Design the top of a dispensing machine's cabinet, 1010 mm wide and 1055 deep, with the operator's slope in front of it, which ends 95 mm forward and 78 mm lower. Take x from the middle and y back from the top's front edge. Two columns rise through it, from x = ±414.6 outward and y = 610 to 762.4. A table drive 200 mm wide is lowered in from y = 26; its motor ends at 851 and must draw back 30 mm. On the slope, each side takes a key plate on M3 screws at x = 161 and 495, 16 and 110 mm down; its keys reach through between x = 175 and 481, 37 to 97 mm down. The middle 304 mm of the slope stays open as a recess. Also fit an M12 lamp stud at (471, 124), a grommet for a 14 mm hole at (440, 585), and drip trays on M4 screws at x = ±150 and ±345, y = 103 and 783. Yearly need: 120.

Top and slope are one sheet of 1.9 mm DC01, laser-cut and bent once by 39.4 degrees, so paste finds no seam along the bend. It is welded to the frame and powder-coated.

The slot is 206 mm wide and runs from y = 25 to 886. That passes the 200 mm drive and leaves 35 mm behind its motor. The column cut-outs have 0.5 mm of play.

On the slope, two windows of 318 x 78 mm clear the keys and their nuts and leave a rim for the plates' screws. The recess is cut back to y = 2.5, past the end of the bend, so that no bent stub remains in the middle. There the edge ends 1 mm behind the cabinet's front skin, which stands from y = 0 to 1.52 and stops 1 mm below the sheet. Left open, this gap of 1.4 mm from edge to edge lets paste that runs over the sheet into the cabinet. So after coating it is closed with a bead of neutral-curing silicone sealant, along its whole 304 mm and into both corners. The bead is wiped flush with the skin's front, so that the plate that is screwed on there afterwards lies flat.

The M3 and M4 screws go into clinch nuts, since the sheet would hold fewer than three turns of an M4 thread. The lamp's hole is 13 mm, for its 12 mm stud.

The model, in FreeCAD:

```python
"""Deck. The deck, folded down in front to form the console's two slopes. z is measured up from the floor; the top's surface lies at z = 690."""

import math
import FreeCAD as App
import Part
from FreeCAD import Vector

SIDES = (-1, 1)
SKIN = 1.52
PANEL = 1.9
GROMMET = 14  # hole
CLINCH = {3: (4.2, 6.3, 1.5), 4: (5.4, 7.9, 2), 5: (6.4, 8.7, 2)}  # clinch nuts in sheet: hole, body and height
HALF = 505
DECK = 690
DEPTH = 1055
FRAME_X = HALF - SKIN
LAMP_AT = (471, 124)
LAMP_HOLE = 13
CLAMP_AIR_AT = (440, 585)  # hole in the deck for the table's air tube
CONSOLE_OUT, CONSOLE_LOW, CONSOLE_KNEE = 95, 560, 612
SLOPE = math.degrees(math.atan2(DECK - CONSOLE_KNEE, CONSOLE_OUT))
RECESS_HALF = 152
RECESS_BACK = 2.5  # past the end of the bend; the gap to the front skin is sealed after coating
KEY_WINDOW = (170, 488, -104, -26)
KEY_PLATE_SCREWS = [(x, y) for x in (161, 495) for y in (-16, -110)]
COLUMN = (88.9, 152.4)
COLUMN_FRONT = 610
COLUMN_X = FRAME_X - COLUMN[0] / 2
COLUMN_BACK = COLUMN_FRONT + COLUMN[1]
COLUMN_GAP = 2 * COLUMN_X - COLUMN[0]
DECK_SLOT = (103, 25, 886)  # long enough to draw the Y motor off its coupling
DRIP_Y = (26, 860)
DRIP_SCREWS = [(345, s * 340) for s in SIDES] + [(150, s * 340) for s in SIDES]


def block(x0, x1, y0, y1, z0, z1, radius=0):
    """A box between two corners; a radius rounds its upright edges."""
    corner = Vector(min(x0, x1), min(y0, y1), min(z0, z1))
    box = Part.makeBox(abs(x1 - x0), abs(y1 - y0), abs(z1 - z0), corner)
    if radius:
        upright = [e for e in box.Edges if abs(e.Vertexes[0].Z - e.Vertexes[1].Z) > 1e-6]
        box = box.makeFillet(radius, upright)
    return box


def holes(points, d):
    """Cutters that pass right through a sheet whose upper face holds the points."""
    return [Part.makeCylinder(d / 2, 3 * PANEL, Vector(x, y, z - 2 * PANEL)) for x, y, z in points]


def folded_sheet():
    """The deck's sheet, bent at an inner radius of one thickness."""
    slope = math.radians(SLOPE)
    outer = 2 * PANEL
    bend_y = outer * math.tan(slope / 2)

    def on_bend(radius, angle):
        return Vector(-HALF, bend_y - radius * math.sin(angle), DECK - outer + radius * math.cos(angle))

    def bend(radius):
        return Part.Arc(*[on_bend(radius, a) for a in (0, slope / 2, slope)]).toShape()

    back_top = Vector(-HALF, DEPTH, DECK)
    back_under = Vector(-HALF, DEPTH, DECK - PANEL)
    front_top = Vector(-HALF, -CONSOLE_OUT, CONSOLE_KNEE)
    front_under = front_top + Vector(0, PANEL * math.sin(slope), -PANEL * math.cos(slope))
    outline = Part.Wire([
        Part.makeLine(back_top, on_bend(outer, 0)),
        bend(outer),
        Part.makeLine(on_bend(outer, slope), front_top),
        Part.makeLine(front_top, front_under),
        Part.makeLine(front_under, on_bend(PANEL, slope)),
        bend(PANEL),
        Part.makeLine(on_bend(PANEL, 0), back_under),
        Part.makeLine(back_under, back_top),
    ])
    return Part.Face(outline).extrude(Vector(2 * HALF, 0, 0))


CONSOLE = App.Placement(Vector(0, 0, DECK), App.Rotation(Vector(1, 0, 0), SLOPE))

x0, x1, y0, y1 = KEY_WINDOW
drip_y = sum(DRIP_Y) / 2
below, above = DECK - 2 * PANEL, DECK + PANEL

cuts = [block(-DECK_SLOT[0], DECK_SLOT[0], DECK_SLOT[1], DECK_SLOT[2], below, above, 2)]
for s in SIDES:
    cuts.append(block(s * (COLUMN_GAP / 2 - 0.5), s * (HALF + 1), COLUMN_FRONT - 0.5, COLUMN_BACK + 0.5, below, above))
cuts.append(block(-RECESS_HALF, RECESS_HALF, -CONSOLE_OUT - 1, RECESS_BACK, CONSOLE_LOW, above))
cuts += holes([(*LAMP_AT, DECK)], LAMP_HOLE)
cuts += holes([(*CLAMP_AIR_AT, DECK)], GROMMET)
cuts += holes([(s * x, drip_y + y, DECK) for s in SIDES for x, y in DRIP_SCREWS], CLINCH[4][0])

# key windows and their plates' screws, drawn flat and then laid on the slope
console_cuts = [block(s * x0, s * x1, y0, y1, -2 * PANEL, PANEL, 5) for s in SIDES]
console_cuts += holes([(s * x, y, 0) for s in SIDES for x, y in KEY_PLATE_SCREWS], CLINCH[3][0])
cuts += [c.transformed(CONSOLE.toMatrix()) for c in console_cuts]

result = folded_sheet().cut(cuts)
Part.show(result)
```
